Four of these carry a push-along toy robot over floors and rugs, each with up to 4 N on it, and 200,000 are needed a year at low cost and weight. The axle, 4 mm across, is the datum: the chassis reaches 5 mm below it and must stay at least 6 mm off the floor. From the chassis side comes a hexagonal sleeve, 5.84 mm across flats at its tip and tapering 0.5° a side, which stops against the wheel and has a collar 9 mm back from that tip; from outside, a cap with an 11.8 mm skirt pushes in and must stay put.

The floor clearance needs a radius of at least 11; 12.8 gives 7.8 under the chassis.

A solid PP wheel would be heavy and slow to cool, so this one is hollow toward the chassis. A 1.3 outer wall, a 0.7 web and four 0.8 ribs tie the rim to a boss 9.4 across. The boss's hexagonal socket is 5.7 deep and follows the sleeve's taper with 0.2 of play. The wheel reaches 6 back from the sleeve's tip and clears the collar by 3.

Outside, the recess is 11.7 across and squeezes the cap's skirt by 0.1.

The tread has two staggered rows of 16 pockets, 0.8 deep. They widen and run out toward the sides, so the mould can part at the crown: each half forms one row and draws straight off, without slides.

The part in CadQuery (millimetres):

```python
"""Wheel. The axle lies along z, which runs outward from the tread's crown; the sleeve's tip stops at z = 0.5."""

from math import cos, radians, sin, tan
import cadquery as cq

HOLE = 4.3  # clears the plated 4 mm axle, which turns with the wheel
DRAFT = 1
INSIDE_R = 0.5  # of mouldings
LEAD_IN = 0.3
COLLAR_L = 4
SLEEVE_L = 13
SLEEVE_AF = 6
SLEEVE_DRAFT = 0.5
SLEEVE_PLAY = 0.2  # of the hexagon in the wheel
WHEEL_R = 12.8
WHEEL_IN = -5.5
WHEEL_OUT = 5.7
EDGE_R = 11.5
CROWN_SLOPE = 0.45  # at both edges of the tread
TREAD_END = (11.9, 4.3)  # radius and z where the tread ends
WALL_R = 9.3  # where the outer wall stands furthest out
MOUTH = (6.7, 4.4)  # radius and z of the cap's recess
MOUTH_SLOPE = 0.3
RECESS_R = 6.6
TREADS = 16
TREAD_START = 0.7
TREAD_WIDTHS = (2.1, 3.5)
TREAD_L = 5.4
TREAD_DEPTH = 0.8
TREAD_SLOPES = (7, 12)  # floors of the outer and the inner row
HOLLOW_R = 10.2
WHEEL_WALL = 1.3
ROOF_R = 0.9
FLOOR = (0.5, 1.2)  # z of the web between sleeve and cap
BOSS_D = 9.4
BOSS_END = -5.2
RIBS = 4
RIB_T = 0.8
RIB_END = -4.6
RIB_PAD_D = 1.8
CAP_D = 11.8
CAP_SEAT = 1.6
CAP_GRIP = 0.1  # of the skirt in the wheel, about 20 N

lean = tan(radians(DRAFT))
seat_r, seat_top = (CAP_D - CAP_GRIP) / 2, FLOOR[1] + CAP_SEAT
roof = WHEEL_OUT - WHEEL_WALL
inner_r = MOUTH[0] + WHEEL_WALL

# Crowned tread and round outer wall
wheel = (
    cq.Workplane("XZ")
    .moveTo(0, WHEEL_IN)
    .lineTo(EDGE_R, WHEEL_IN)
    .spline([(WHEEL_R, 0)], tangents=[(CROWN_SLOPE, 1), (0, 1)], includeCurrent=True)
    .spline([TREAD_END], tangents=[(0, 1), (-CROWN_SLOPE, 1)], includeCurrent=True)
    .spline([(WALL_R, WHEEL_OUT), MOUTH], tangents=[(-CROWN_SLOPE, 1), (-1, 0), (-MOUTH_SLOPE, -1)], includeCurrent=True)
    .lineTo(RECESS_R, seat_top)
    .lineTo(seat_r + LEAD_IN, seat_top)
    .lineTo(seat_r, seat_top - LEAD_IN)
    .lineTo(seat_r, FLOOR[1])
    .lineTo(0, FLOOR[1])
    .close()
    .revolve(360, (0, 0, 0), (0, 1, 0))
)

# Two staggered rows of pockets that widen and run out toward the sides
narrow, wide = (w / 2 for w in TREAD_WIDTHS)
outline = (
    cq.Sketch()
    .polygon([(-narrow, 0), (narrow, 0), (wide, TREAD_L), (-wide, TREAD_L), (-narrow, 0)])
    .vertices("<Y")
    .fillet(TREAD_DEPTH / 2)
    .reset()
)
for way, slope, phase in ((1, TREAD_SLOPES[0], 0), (-1, TREAD_SLOPES[1], 180 / TREADS)):
    floor = cq.Plane(
        origin=(WHEEL_R - TREAD_DEPTH, 0, way * TREAD_START),
        xDir=(0, way, 0),
        normal=(cos(radians(slope)), 0, way * sin(radians(slope))),
    )
    pocket = cq.Workplane(floor).placeSketch(outline).extrude(2 * TREAD_DEPTH)
    for i in range(TREADS):
        wheel = wheel.cut(pocket.rotate((0, 0, 0), (0, 0, 1), phase + i * 360 / TREADS))

# Hollow toward the chassis, with ribs from boss to rim
room = (
    cq.Sketch()
    .polygon([
        (0, WHEEL_IN),
        (HOLLOW_R, WHEEL_IN),
        (HOLLOW_R - lean * (roof - WHEEL_IN), roof),
        (inner_r + lean * (roof - FLOOR[0]), roof),
        (inner_r, FLOOR[0]),
        (BOSS_D / 2 + lean * (FLOOR[0] - BOSS_END), FLOOR[0]),
        (BOSS_D / 2, BOSS_END),
        (0, BOSS_END),
        (0, WHEEL_IN),
    ])
    .vertices(">Y")
    .fillet(ROOF_R)
    .reset()
    .vertices(cq.selectors.BoxSelector((0, FLOOR[0] - 0.01, -1), (HOLLOW_R, FLOOR[0] + 0.01, 1)))
    .fillet(INSIDE_R)
    .reset()
)
ribs = (
    cq.Workplane("XY", origin=(0, 0, RIB_END))
    .polarArray((BOSS_D / 2 + HOLLOW_R) / 2, 45, 360, RIBS)
    .rect(HOLLOW_R - BOSS_D / 2 + RIB_T, RIB_T)
    .extrude(roof - RIB_END, taper=-DRAFT / 2)
)
pads = (
    cq.Workplane("XY", origin=(0, 0, RIB_END))
    .polarArray(HOLLOW_R - RIB_PAD_D / 4, 45, 360, RIBS)
    .circle(RIB_PAD_D / 2)
    .extrude(roof - RIB_END, taper=-DRAFT / 2)
)
hollow = cq.Workplane("XZ").placeSketch(room).revolve(360, (0, 0, 0), (0, 1, 0)).cut(ribs).cut(pads)
wheel = wheel.cut(hollow)

# Hexagon socket for the sleeve, and the axle's hole
socket_l = FLOOR[0] - WHEEL_IN
socket_af = SLEEVE_AF + SLEEVE_PLAY - 2 * (SLEEVE_L - COLLAR_L - socket_l) * tan(radians(SLEEVE_DRAFT))  # at its wide end
socket = (
    cq.Workplane("XY", origin=(0, 0, WHEEL_IN))
    .polygon(6, socket_af / cos(radians(30)))
    .extrude(socket_l, taper=SLEEVE_DRAFT)
)
mouth = SLEEVE_AF * 0.7  # between the hexagon's corners and the boss's rim
wheel = (
    wheel.cut(socket)
    .edges(cq.selectors.BoxSelector((-mouth, -mouth, BOSS_END - 0.01), (mouth, mouth, BOSS_END + 0.01), boundingbox=True))
    .chamfer(LEAD_IN)
    .cut(cq.Workplane("XY", origin=(0, 0, WHEEL_IN)).circle(HOLE / 2).extrude(WHEEL_OUT - WHEEL_IN))
)

result = wheel
```
